- Holds a carbon cross tube down on a flat carrier plate inside an aircraft. The wings' rods plug into the tube's ends.
- Datum: the tube's axis. The tube is 6 mm across and rests on the plate, 3 mm below the datum.
- The plate is 1 mm thick and has two round holes of 3.6 mm, 5.5 mm to each side of the tube.
- The tube is pushed through lengthwise after this piece is on the plate, and is then bonded.
- Worst load: 8.4 N straight up, at the rear tube in a 3 g turn.
- Dry, inside the body. It must work on the left and right sides alike.
- 6,000 a year.

The load is small and lifts the piece off the plate, so a short glued bridge is enough, and screws would only add mass. ABS moulds easily and bonds well.

The arch has a bore of 6.16 mm, so the tube slides through by hand with room for glue, and a wall of 1.7 mm. It is 5 mm long. Two feet, 1.8 mm thick, spread to 7.7 mm on each side. Together they give about 34 mm² on the plate beside its holes, so 8.4 N pulls on the glue with 0.25 MPa.

Under each foot a 2.4 mm square tab enters the plate's round hole and sets the position while the glue cures. The underside is open below the tube, which can therefore rest on the plate itself. The shape is symmetrical about the tube, so the same moulding fits both sides.

The model, in FreeCAD:

```python
"""Saddle."""

import math
import FreeCAD as App
import Part
from FreeCAD import Vector

SPLIT = 3  # height of the tube's axis above the plate
DRAFT = 0.7
TUBE_D = 6
FRAME_T = 1
SADDLE_W = 5
SADDLE_TABS = 5.5
TAB = 2.4

Z = Vector(0, 0, 1)


def drafted_body(radius, half_width, shoulder, inset):
    """The outside of the saddle, narrowing by the inset over its width."""
    # the shoulder corner is a point at the bottom and an arc at the top
    right_low = [
        Vector(radius, 0, 0),
        Vector(radius, shoulder, 0),
        Vector(radius, shoulder, 0),
        Vector(half_width, shoulder, 0),
        Vector(half_width, -SPLIT, 0),
    ]
    right_high = [
        Vector(radius - inset, 0, SADDLE_W),
        Vector(radius - inset, shoulder, SADDLE_W),
        Vector(radius, shoulder - inset, SADDLE_W),
        Vector(half_width - inset, shoulder - inset, SADDLE_W),
        Vector(half_width - inset, -SPLIT + inset, SADDLE_W),
    ]
    low = right_low + [Vector(-p.x, p.y, p.z) for p in reversed(right_low)]
    high = right_high + [Vector(-p.x, p.y, p.z) for p in reversed(right_high)]

    faces, bottom, top = [], [], []
    for a, b, c, d in zip(low, low[1:], high, high[1:]):
        if (b - a).Length < 1e-6:
            faces.append(Part.makeLine(a, c).revolve(a, Z, 90))
            centre = Vector(a.x, a.y, SADDLE_W)
            middle = centre + (c + d - centre * 2) * math.sqrt(0.5)
            top.append(Part.Arc(c, middle, d).toShape())
        else:
            faces.append(Part.Face(Part.makePolygon([a, b, d, c, a])))
            bottom.append(Part.makeLine(a, b))
            top.append(Part.makeLine(c, d))

    # round top of the saddle
    faces.append(Part.makeLine(low[0], high[0]).revolve(Vector(0, 0, 0), Z, 180))
    bottom.append(Part.Arc(low[-1], Vector(0, radius, 0), low[0]).toShape())
    top.append(Part.Arc(high[-1], Vector(0, radius - inset, SADDLE_W), high[0]).toShape())
    faces += [Part.Face(Part.Wire(bottom)), Part.Face(Part.Wire(top))]

    shell = Part.makeShell(faces)
    shell.sewShape()
    return Part.makeSolid(shell)


def tabs(spacing, floor):
    return [Part.makeBox(TAB, FRAME_T + 0.5, TAB, Vector(x - TAB / 2, floor - FRAME_T, 0)) for x in (-spacing, spacing)]


def make_saddle():
    """It straddles a cross tube, which lies along its z."""
    r = TUBE_D / 2 + 0.08
    inset = SADDLE_W * math.tan(math.radians(DRAFT))
    saddle = drafted_body(r + 1.7, SADDLE_TABS + 2.2, -SPLIT + 1.8, inset)

    # the opening below the tube
    w = r - 0.6
    y = -SPLIT - 1
    opening = Part.Face(Part.makePolygon([
        Vector(-w, y, 0),
        Vector(w, y, 0),
        Vector(w + inset, y, SADDLE_W),
        Vector(-w - inset, y, SADDLE_W),
        Vector(-w, y, 0),
    ])).extrude(Vector(0, -y, 0))
    saddle = saddle.cut(opening)

    # the tube's seat, with its seam turned down into the opening
    seat = Part.makeCone(r, r + inset, SADDLE_W).rotated(Vector(0, 0, 0), Z, -90)
    saddle = saddle.cut(seat)

    return saddle.multiFuse(tabs(SADDLE_TABS, -SPLIT)).removeSplitter()


result = make_saddle()
Part.show(result)
```
